In a rotor that spins wafers dry at up to 2,800 rpm, this rail carries and guides the right foot of a plastic cassette, 0.63 kg loaded, which slides in from the front. Measured from the rotor's axis, the foot runs from 29 to 34 mm to the right with its underside 56 mm below, is 143 mm long and grows about 0.2 mm sideways in the drying heat; the rail spans the 157 mm between a solid back plate and a front ring with a 156 mm opening, and a 2 mm dowel at each end places it 47 mm to the right and 68 mm below. Rinse water must run off from under the foot, every 100 g at a radius of 75 mm pulls outward with 640 N, and 200 rotors a year are built, each 241 mm across.

The foot's outer edge lies 66 mm from the axis, but the front ring only begins at 78 mm. The rail is therefore a bar 11.3 mm thick that leans outward at 45 degrees, from the foot to the ring. That also puts its deep side nearly along the pull.

- **Ledge:** 6 mm wide, with a 2.5 mm high wall that stands 0.5 mm off the foot, so the warm cassette doesn't jam.
- **Lead-in:** a 6 mm ramp at 45 degrees lifts the foot onto the ledge.
- **Drainage:** three notches, 5 mm wide, are cut 4 mm below the ledge and take the water from under the foot. Their outward end is shut, so on their own they would each keep about 0.1 ml at speed, which could drip on the dry wafers as the rotor slows. A 3 mm hole therefore drains each notch from its floor straight down through the rail, 38.4 mm to the right of the axis, where it just clears the notch's round end. The three holes take 1.3 g out of the rail at a radius of 74 mm; I ask the left rail's designer for the same three, and pass the figure on for the rotor's balance.
- **Strength:** the rail's own 0.3 kg pulls with 1.9 kN. As a beam on two supports it bears 1,900 × 157 / 8 = 37 N m, or about 113 MPa at the middle notch, where notch and drain hole leave some 330 mm³ of section modulus; 316L yields at 170 MPa or more.

I mill it from 316L flat bar and polish it, as it is wet beside the wafers. Dowel holes in both ends place it for welding. The two dowels lie on one line, about which the rail can still turn, so a straight bar clamped across its ledge and the left rail's keeps it level until it is tacked.

The part in FreeCAD (millimetres):

```python
"""Right lower rail."""

import FreeCAD as App
import Part
from FreeCAD import Vector

Z = Vector(0, 0, 1)
ROTOR_D = 241
ROTOR_FRONT_W = -58
ROTOR_RING_T = 5
ROTOR_BACK_W = -220
RAIL_L = ROTOR_FRONT_W - ROTOR_RING_T - ROTOR_BACK_W
LOWER_RAIL = [(28.5, -56), (34.5, -56), (34.5, -53.5), (37.5, -50.5), (53, -66), (45, -74), (28.5, -57.5)]
RAIL_LEAD_IN = 6
RAIL_NOTCH_Z, RAIL_NOTCH, RAIL_NOTCH_V = (40, 78, 116), 5, -60
RAIL_DRAIN_D, RAIL_DRAIN_U = 3, 38.4  # just clear of the notches' round ends
DOWEL_HOLE = (2.05, 3.2)
LOWER_DOWEL = (47, -68)


def prism(points, way):
    return Part.Face(Part.makePolygon(points + points[:1])).extrude(way)


def notch(z):
    """A slot with a round end, open towards the cassette."""
    x, r = LOWER_RAIL[3][0], RAIL_NOTCH / 2
    low, high = Vector(x, RAIL_NOTCH_V, z - r), Vector(x, RAIL_NOTCH_V, z + r)
    sides = Part.makePolygon([high, Vector(0, RAIL_NOTCH_V, z + r), Vector(0, RAIL_NOTCH_V, z - r), low])
    end = Part.Arc(low, Vector(x + r, RAIL_NOTCH_V, z), high).toShape()
    return Part.Face(Part.Wire(sides.Edges + [end])).extrude(Vector(0, -RAIL_NOTCH_V, 0))


def drain(z):
    """A hole down through a notch's floor, at its outward end, where the water gathers at speed."""
    return Part.makeCylinder(RAIL_DRAIN_D / 2, ROTOR_D / 2, Vector(RAIL_DRAIN_U, 0, z), Vector(0, -1, 0))


def dowel_holes(at):
    d, depth = DOWEL_HOLE
    return [Part.makeCylinder(d / 2, depth, Vector(*at, z), way) for z, way in ((0, Z), (RAIL_L, -Z))]


ledge, lead = LOWER_RAIL[0][1], RAIL_LEAD_IN
rail = prism([Vector(x, y, 0) for x, y in LOWER_RAIL], Z * RAIL_L)
for z in RAIL_NOTCH_Z:  # water leaves the cassette's feet here
    rail = rail.cut(notch(z)).cut(drain(z))
lead_in = [(ledge - lead, RAIL_L), (ledge + lead, RAIL_L - 2 * lead), (ledge + lead, RAIL_L)]
rail = rail.cut(prism([Vector(0, y, z) for y, z in lead_in], Vector(ROTOR_D / 2, 0, 0)))
for hole in dowel_holes(LOWER_DOWEL):
    rail = rail.cut(hole)

result = rail
Part.show(result)
```
